Stations in mm from the front face of the front bearing, positive toward the rotor.

- Job: carry torque from a motor's rotor to a small pinion.
- Bearings of 4 mm bore at 0 to 4 and 22.8 to 26.8. They must slide on and are bonded, so that no fitting force passes the balls.
- Rotor hub: bore 4 H7 from 26.8 to a floor at 31.5 with a 2 mm air hole, mouth chamfer 0.3; pressed together.
- Pinion: starts at -15.7 with a hexagon hole, 3.0 across flats and 3.5 deep, then a 4 H6 bore to -1.2. Bonded; its height must be set by the shaft.
- An E-clip DIN 6799 3.2, at -0.6 to 0, takes 18 N of bearing preload.
- 1.1 N·m at worst, both directions; up to 5,500 rpm; up to 125 °C; some oil mist.
- 2,000 a year.

The weakest place between the rotor and the pinion's bonded seat sets the material. The E-clip's groove leaves 3.2 mm, where 1.1 N·m gives 1,100 / 6.4 = about 170 MPa of shear. Stainless 420, hardened to 50 HRC, bears that and resists rust without a coating that would upset the fits.

The shaft is turned, its hexagon milled, then hardened and ground. Two diameters do different work. Most of the length is 3.98 mm, so bearings and pinion slide on with room for bond. The last 4.4 mm is 4.02 mm, for the press fit in the hub.

The front end is a hexagon 2.9 mm across flats and 3.3 mm long. It keys the pinion if the bond should fail, and its shoulder stops the pinion at the right height. The shaft ends 0.2 mm inside the pinion's face.

The groove is 0.65 mm wide for the 0.6 mm clip. Its place is held within 0.1 mm, since it sets where the front bearing stands.

The model, in CadQuery:

```python
"""Motor shaft, with z = 0 at the tip of its hexagon and z toward the rotor; the front bearing's front face, the brief's 0, is at z = 15.5.

Sizes that end in _AT count from a face of the machine that lies 50.8 ahead of the brief's 0.
"""

import math

import cadquery as cq

MOUTH = 0.3
LEAD_IN = 0.4
BOND = 0.02
PRESS = 0.02
HOUSING_L = 33
RING_L = 14
SUN_AT = 35.1
HEX_AF, HEX_L, HEX_PLAY = 3, 3.5, 0.1  # the pinion's hexagon hole takes the end of this shaft, and the pinion stops on the shaft's shoulder
RING_AT = HOUSING_L
ADAPTER_L = 8
GASKET_T = 0.3
ADAPTER_AT = RING_AT + RING_L + GASKET_T
NOSE_H = 2.5
BOSS_IN = 1.5
FLANGE_AT = ADAPTER_AT + ADAPTER_L - BOSS_IN
AXLE_D = 4
AXLE_L = 47
AXLE_FIT, HUB_FIT = AXLE_D - BOND, AXLE_D + PRESS  # bearings and pinion slide on and are bonded; only the rotor's hub is pressed
BEARING_OUT = 0.5  # the front bearing stands out of its housing by this, so that the E-clip slides in from the side
FRONT_BEARING_AT = FLANGE_AT - NOSE_H - BEARING_OUT
E_GROOVE_D = 3.2
E_CLIP_T = 0.6
E_GROOVE_W = 0.65
CUP_AT = 62.5
HUB_DEPTH = 4.7
MAGNET_L = 15
MAGNET_SET_BACK = 0.1
SEAT_DEPTH = MAGNET_SET_BACK + MAGNET_L
HUB_AT = CUP_AT + SEAT_DEPTH
AXLE_AT = HUB_AT + HUB_DEPTH - AXLE_L

TANG_L, TANG_CHAMFER = SUN_AT + HEX_L - AXLE_AT, 0.7
HUB_SEAT_Z = AXLE_L - HUB_DEPTH + MOUTH
E_GROOVE_Z = FRONT_BEARING_AT - E_CLIP_T - AXLE_AT

axle = (
    cq.Workplane("XY")
    .circle(AXLE_FIT / 2)
    .extrude(HUB_SEAT_Z)
    .faces("<Z")
    .edges()
    .chamfer(TANG_CHAMFER)
)
hub_seat = (
    cq.Workplane("XY", origin=(0, 0, HUB_SEAT_Z))
    .circle(HUB_FIT / 2)
    .extrude(AXLE_L - HUB_SEAT_Z)
    .faces(">Z")
    .edges()
    .chamfer(LEAD_IN)
)
e_groove = (
    cq.Workplane("XY", origin=(0, 0, E_GROOVE_Z))
    .circle(AXLE_D)
    .circle(E_GROOVE_D / 2)
    .extrude(E_GROOVE_W)
)
around_hexagon = (
    cq.Workplane("XY")
    .circle(AXLE_D)
    .polygon(6, (HEX_AF - HEX_PLAY) / math.cos(math.pi / 6))
    .extrude(TANG_L)
)

result = axle.union(hub_seat).cut(e_groove).cut(around_hexagon)
```
